In a track tensioner two nested coil springs push an idler's yoke forward, and this part passes their force to the yoke. The outer spring is 100 mm outside and 60 mm inside; the inner one is 55 mm outside and ends 12 mm short of it. In front of the part is the yoke's flat plate, 64 mm high, to which it stays fixed. The heads of four M10 screws, 16 mm across, stand on the plate's rear face too, 58 mm to either side of the middle and 18 mm above and below it. A 24 mm rod runs through the middle, and its 30 mm shoulder, at rest 47 mm behind the plate's rear face, must stop the yoke at the end of a 25 mm recoil. The springs press with 24.3 kN at rest and 33.3 kN at the stop, 25.2 kN of it from the outer one. The space inside the beam is 106 mm high, and dirty. 200 a year.

Everything here is round, so the seat is turned from bar. S355 is chosen because the part is welded to the yoke plate. The flange's rim passes the screw heads by only 2.7 mm, so the welds run along the plate's top and bottom edges, under the flange's overhangs, and not round the rim.

A 100 mm flange, 10 mm thick, carries the outer spring and clears the beam by 3 mm above and below. A 58 mm spigot centres that spring with 1 mm of play all round. It is 12 mm high, so its end face is the inner spring's seat at the right level.

The flange overhangs the 64 mm plate by 18 mm at top and bottom. About a fifth of the outer spring's force, 5.2 kN, lands on each overhang some 5 mm beyond the plate's edge, and bends the flange with only about 21 MPa.

The 24.5 mm bore lets the rod slide but not its 30 mm shoulder, so the spigot's face is also the recoil stop. It stands 22 mm off the plate, which leaves the shoulder 47 - 22 = 25 mm of recoil.

CAD program (CadQuery, mm):

```python
"""Front seat."""

import cadquery as cq

SPRING_OD = 100
SEAT_T, SEAT_SPIGOT_D, SEAT_SPIGOT = 10, 58, 12
ROD_STEM_D = 24

FRONT_SEAT_BORE = ROD_STEM_D + 0.5

seat = (
    cq.Workplane("XY")
    .circle(SPRING_OD / 2)
    .extrude(SEAT_T)
    .faces(">Z")
    .workplane()
    .circle(SEAT_SPIGOT_D / 2)
    .extrude(SEAT_SPIGOT)
    .faces(">Z")
    .edges()
    .chamfer(1)
    .faces(">Z")
    .workplane()
    .hole(FRONT_SEAT_BORE)
)

result = seat
```
